Used coffee filters, 130 mm across the rim and full of wet grounds, fall through a robot kiosk's worktop into a bin. What is missing is the duct between them. It hangs under a flat aluminium ring, 142 inside, 184 outside and 3 thick, which lies flush in the worktop and lifts out with the duct for washing. The robot's arm lowers each filter through the ring on an upturned dripper, shifts it 10 aside and lifts the dripper, and the ring's lip strips the filter off. Below the ring the worktop has a 167 mm hole. The bin's rim is 209 below the ring's underside; it is 166 wide inside, centred under the hole, and is lifted 20 to slide out sideways. Nothing may catch on the way down. Hot water and detergent are used every day. 100 a year.

A filter must fall freely and the duct must come up through a 167 mm hole, so a round tube 160 outside is about the largest that still lifts out easily. With a 3 mm wall it is 154 inside. A 130 mm rim has 12 mm to spare all round, so it still clears the wall by 2 when the arm shifts it 10 aside, and the ring above, at 142, is narrower, so whatever passes the ring can't jam in the tube.

The length is 170 mm. The tube then ends 39 above the bin's rim, so the bin can be lifted and slid out without touching it. Its outside stays within the bin's 166 mm opening, and drips land inside.

It is plain 6063 tube, sawn to length; rolling and seaming sheet would leave a joint that holds grounds. It carries only itself, and 3 mm is thick enough to weld to the ring without burning through. Both are anodised together after welding. The bore stays smooth, with nothing to clean round.

CAD program (FreeCAD, mm):

```python
"""Waste chute. z = 0 is the end on the ring's underside, and Z points down into the bin."""

import FreeCAD as App
import Part
from FreeCAD import Vector

CHUTE = (160, 3, 170)


def make_sleeve(bore, d, length):
    outer = Part.makeCylinder(d / 2, length)
    inner = Part.makeCylinder(bore / 2, length)
    return outer.cut(inner)


def make_chute():
    d, wall, length = CHUTE
    return make_sleeve(d - 2 * wall, d, length)


result = make_chute()
Part.show(result)
```
